Please design the block that joins the flexible braids of one breaker pole to its lower plug-in stab. It carries 630 A all day and 85 kA in a short circuit, indoors at up to 40 °C, and the whole breaker may lose only 70 W.

It stands against the rear wall of the pole's moulded chamber. Take the stab's axis as datum. The stab, 50 wide and 15 high, ends flush with the wall's inner face. Six braids, 7.5 in diameter at 8 pitch, land on the block's front in a row 33 below the axis. Two M8 screws come through the wall from behind, 41 below the axis and 32 apart, and reach 15 past it. The chamber is 70 wide there. Its floor lies 51 below the axis, with a root radius of 2, and the pole's upper conductor begins 59 above. We need 6,000 a year.

Current enters low on the front and leaves high on the back, so the block is a plain piece of copper bar standing upright. I saw it from 60 x 15 flat bar, 56 long, which needs no tool; the bar's 60 stands upright. The section across the current gives 630 / (56 x 15) = 0.75 A/mm², so it adds little to the 70 W.

The 15 thickness gives the M8 screws 15 of thread, and they end flush with the front face, out of the braids' way. Their tapped holes lie 8 from the lower end, just below the braids, so they take nothing from the current's path. That end stands 49 below the stab's axis and so clears the root radius of the chamber's floor. The upper end stands 3.5 above the stab, which leaves a ledge all round for brazing.

The block is silver plated after brazing, so that joint and stab are covered together.

The model, in OpenSCAD:

```openscad
// Load block. Its lower end lies on y = 0, the stab's axis at y = 49, and its back, which meets the wall, on z = 0.
// The heights named _Z count from a level 184 below the stab's axis.

$fn = 96;

SIDES = [-1, 1];
BAR_T = 15;
BLOCK_W = 56;
LOAD_BLOCK_Z = [135, 195];
BLOCK_SCREW_X = 16;
BLOCK_SCREWS_Z = [143, 255];

function span(pair) = pair[1] - pair[0];

module rect(u0, u1, v0, v1) {
    translate([u0, v0])
        square([u1 - u0, v1 - v0]);
}

module holes(d, centres) {
    for (c = centres)
        translate(c)
            circle(d = d);
}

zs = LOAD_BLOCK_Z;
screws_z = BLOCK_SCREWS_Z[0];

linear_extrude(BAR_T)
    difference() {
        rect(-BLOCK_W / 2, BLOCK_W / 2, 0, span(zs));
        holes(8, [for (s = SIDES) [s * BLOCK_SCREW_X, screws_z - zs[0]]]);
    }
```
